- Closes the foot of a tall loop that guides a cable, and ties the loop to its carrier.
- The loop's two legs are 10 mm stainless rod, 34 mm between centres, with ends cut square. They stand on this piece.
- At one end a 6 mm carrier plate holds it in a rounded seat 10.2 mm wide, level with the first leg.
- Nothing may stick out past the legs' outer sides: the carrier's arm lies against one of them.
- The cable pushes sideways on the loop with up to 30 N, 340 mm above this piece.
- Spray and crop chemicals; the cable may rub on it.
- 40 a year.

The carrier's rounded seat suits a round section, so I use 10 mm 304 rod, the same as the legs, and weld like to like. Sawn to 44 mm, it ends level with the outer sides of both legs.

A leg cut square would touch a round bar only along its crest, and the weld would have to fill a gap that widens to both sides. I mill a flat along the whole length, 3 mm from the centre. It takes off 2 mm, leaves 8 mm of height, and gives each leg a seat 8 mm wide. The flat also keeps the two legs in one plane while they are tacked.

The rest stays round, but a cable that dips between the legs lands on the flat and rubs on its two long edges. Left sharp, these could cut into its sheath, and tumbling does little more than take off their burr. So I round both edges to a radius of 1 mm over the 24 mm between the legs; under the legs the flat keeps its full width. The piece is tumbled to take off the saw's burr.

CAD program (CadQuery, mm):

```python
"""Loop bar. It lies along z, from its end at the carrier; +y is up, toward the legs."""

import math

import cadquery as cq

LOOP_D = 10
LOOP_W = 34
LOOP_SEAT = 3
LOOP_EDGE_R = 1  # on the flat's long edges, where the cable may rub

LOOP_BAR_L = LOOP_W + LOOP_D


def flatted_bar(length, z=0):
    """A round bar that starts at z, with a flat for the loop's legs."""
    half_flat = math.sqrt((LOOP_D / 2) ** 2 - LOOP_SEAT**2)
    return (
        cq.Workplane("XY", origin=(0, 0, z))
        .moveTo(-half_flat, LOOP_SEAT)
        .threePointArc((0, -LOOP_D / 2), (half_flat, LOOP_SEAT))
        .close()
        .extrude(length)
    )


# the stretch between the legs, with its edges rounded
middle = flatted_bar(LOOP_W - LOOP_D, LOOP_D).edges("|Z and >Y").fillet(LOOP_EDGE_R)

# makes room for the rounded stretch
room = cq.Workplane("XY", origin=(0, 0, LOOP_D)).circle(LOOP_D).extrude(LOOP_W - LOOP_D)

bar = flatted_bar(LOOP_BAR_L).cut(room).union(middle)

result = bar
```
